This is the floor of a small four-wheeled robot car. Datum: midway between the two middle pillars, x to the left, y to the rear, in mm.

- Six M3 pillars stand on it at (±42.5, ±97.5) and (±37.5, 0).
- Four motor brackets stand on it, each held by two M3 screws from below: x = ±33.5, y = -45.5 ± 4 and 50.5 ± 4.
- A line-sensor board lies on top, with M3 screws at (±8, -82). Its three sensors, 4.9 wide and 6.4 long, hang down through the deck at x = -12.5, 0 and 12.5, y = -97.5.
- A receiver board has M3 screws at (±8, 76). Its antenna socket, 9.5 wide about x = 0, reaches up to 2 below the board from y = 98.5 rearward.
- Solder tails stand 1.2 below these boards: five at y = -76.4 and four at y = 70.4, at 2.54 pitch about x = 0.
- The wheels' inner faces are at x = ±60.5. Their axles are at y = -66 and 71, and only the brackets tie them to the deck.
- Loads: 50 N through the pillars; up to 45 N upward at one wheel, 42.5 outside its bracket and 20.5 nearer the car's end.
- Dry use; 5,000 a year.

The part is flat and nearly all holes, so I cut it by laser from 2.5 mm black acrylic. At 5,000 a year that needs no tool.

With 50 N on the middle pillars the car spans 137 mm between its axles, and the brackets pass the wheels' leverage on to the deck: 50 x 66 x 71 / 137 = 1,710 N mm on a section 86 mm wide less two holes, or 20.6 MPa. Acrylic breaks near 65 MPa. A wheel also bends it at its bracket, by up to 45 x 42.5 = 1,910 N mm crosswise and 45 x 20.5 = 920 N mm lengthwise, or 2,120 N mm together. At least 32 mm of deck must share that, so this is the place to load-test.

The outline is 111 mm wide at the axles and 86 mm at the waist, inside the wheels. Screw holes are 3.2 mm. One window of 31.1 x 7.6 mm clears all three sensors by 0.6 mm, and 2.5 mm slots clear the solder tails, so the boards lie flat. Between the rear pillars the edge stops at y = 97.5, 1 mm short of the antenna socket. Two 20 mm openings, end slots and a square of four spare holes leave room for additions. Four more holes, in an Arduino Uno's pattern, come with the outline shared with the deck above and take nothing here.

The part in CadQuery (millimetres):

```python
"""Lower deck."""

import cadquery as cq

SHEET = 2.5  # black acrylic
FRONT_AXLE, REAR_AXLE = -66, 71
CORNER_X, CORNER_Y, WAIST_X = 42.5, 97.5, 37.5  # pillars
M3_HOLE = 3.2
DECK_EDGE = [(43.5, -110, 8), (55.5, -69, 10), (55.5, -57, 3), (43, -42, 3), (43, 42, 3), (55.5, 56, 3), (55.5, 69, 10), (46.5, 103.5, 3), (39.5, 103.5, 3), (34.5, 97.5, 2)]  # x, y, corner radius
CABLE_HOLE, CABLE_HOLE_Y = 20, 37
END_SLOT, END_SLOT_X, END_SLOT_Y = (11, 3), 23, (-105, 92)
SPARE_X, SPARE_Y = 18, (-15, 21)  # square of holes for add-on packs
BOX_X = 36  # outer face of a motor bracket, from the car's middle
MOUNT_X = -20.5
BRACKET, BRACKET_PITCH = (14, 24, 5), 8  # along the car, high, thick
PITCH = 2.54
MODULE_HOLES = 16
MODULE_HEADER = -5.6
TAIL_WINDOW = 2.5
TRACKER_Y = -82
SENSOR_AT = 15.5
SENSOR_PITCH = 12.5
SENSOR = (6.4, 4.9, 6.5)
GPS_Y = 76
UNO_HOLES = [(13.97, 2.54), (66.04, 7.62), (66.04, 35.56), (15.24, 50.8)]  # none takes a screw on this deck
UNO_CORNER = (35, 29)
PORTS = {"gps": 4, "tracker": 5}  # number of pins


def both_sides(points):
    """The points, and their mirror images across x = 0."""
    return [(side * x, *rest) for side in (1, -1) for x, *rest in points]


def rounded_outline(corners):
    """A sheet from corners (x, y, radius) of its half at +x."""
    whole = [*corners, *[(-x, y, r) for x, y, r in reversed(corners)]]
    outline = cq.Workplane("XY").polyline([(x, y) for x, y, _ in whole]).close().extrude(SHEET)
    for x, y, radius in whole:
        corner = cq.selectors.NearestToPointSelector((x, y, SHEET / 2))
        outline = outline.edges("|Z").edges(corner).fillet(radius)
    return outline


CORNERS = {"front left": (1, -1), "front right": (-1, -1), "rear left": (1, 1), "rear right": (-1, 1)}  # side, end
AXLE_Y = {-1: FRONT_AXLE, 1: REAR_AXLE}
PILLARS = both_sides([(CORNER_X, -CORNER_Y), (WAIST_X, 0), (CORNER_X, CORNER_Y)])
BRACKETS = [(side * (BOX_X - BRACKET[2] / 2), AXLE_Y[end] + end * MOUNT_X) for side, end in CORNERS.values()]
BRACKET_SCREWS = [(x, y + k * BRACKET_PITCH / 2) for x, y in BRACKETS for k in (-1, 1)]
BOARD_PILLARS = [(UNO_CORNER[0] - u, UNO_CORNER[1] - v) for u, v in UNO_HOLES]
MODULE_SCREWS = both_sides([(MODULE_HOLES / 2, y) for y in (TRACKER_Y, GPS_Y)])


def rounded_windows(length, width, radius, points):
    return (
        cq.Workplane("XY")
        .pushPoints(points)
        .rect(length, width)
        .extrude(SHEET)
        .edges("|Z")
        .fillet(radius)
    )


def tail_window(pins):
    """Length of the window for the solder tails under a module."""
    return (pins - 1) * PITCH + TAIL_WINDOW


end_slots = rounded_windows(*END_SLOT, 0.5, both_sides([(END_SLOT_X, y) for y in END_SLOT_Y]))

# the line sensors look through here
sensor_window = rounded_windows(
    2 * SENSOR_PITCH + SENSOR[1] + 1.2, SENSOR[0] + 1.2, 0.8, [(0, TRACKER_Y - SENSOR_AT)]
)

deck = (
    rounded_outline(DECK_EDGE)
    .faces(">Z")
    .workplane(origin=(0, 0, 0))
    .pushPoints(PILLARS + BOARD_PILLARS)
    .hole(M3_HOLE)
    .pushPoints([(0, CABLE_HOLE_Y), (0, -CABLE_HOLE_Y)])
    .hole(CABLE_HOLE)
    .pushPoints(BRACKET_SCREWS + both_sides([(SPARE_X, y) for y in SPARE_Y]))
    .hole(M3_HOLE)
    .pushPoints(MODULE_SCREWS)
    .hole(M3_HOLE)
    .pushPoints([(0, TRACKER_Y - MODULE_HEADER)])
    .slot2D(tail_window(PORTS["tracker"]), TAIL_WINDOW)
    .cutThruAll()
    .pushPoints([(0, GPS_Y + MODULE_HEADER)])
    .slot2D(tail_window(PORTS["gps"]), TAIL_WINDOW)
    .cutThruAll()
    .cut(end_slots)
    .cut(sensor_window)
)

result = deck
```
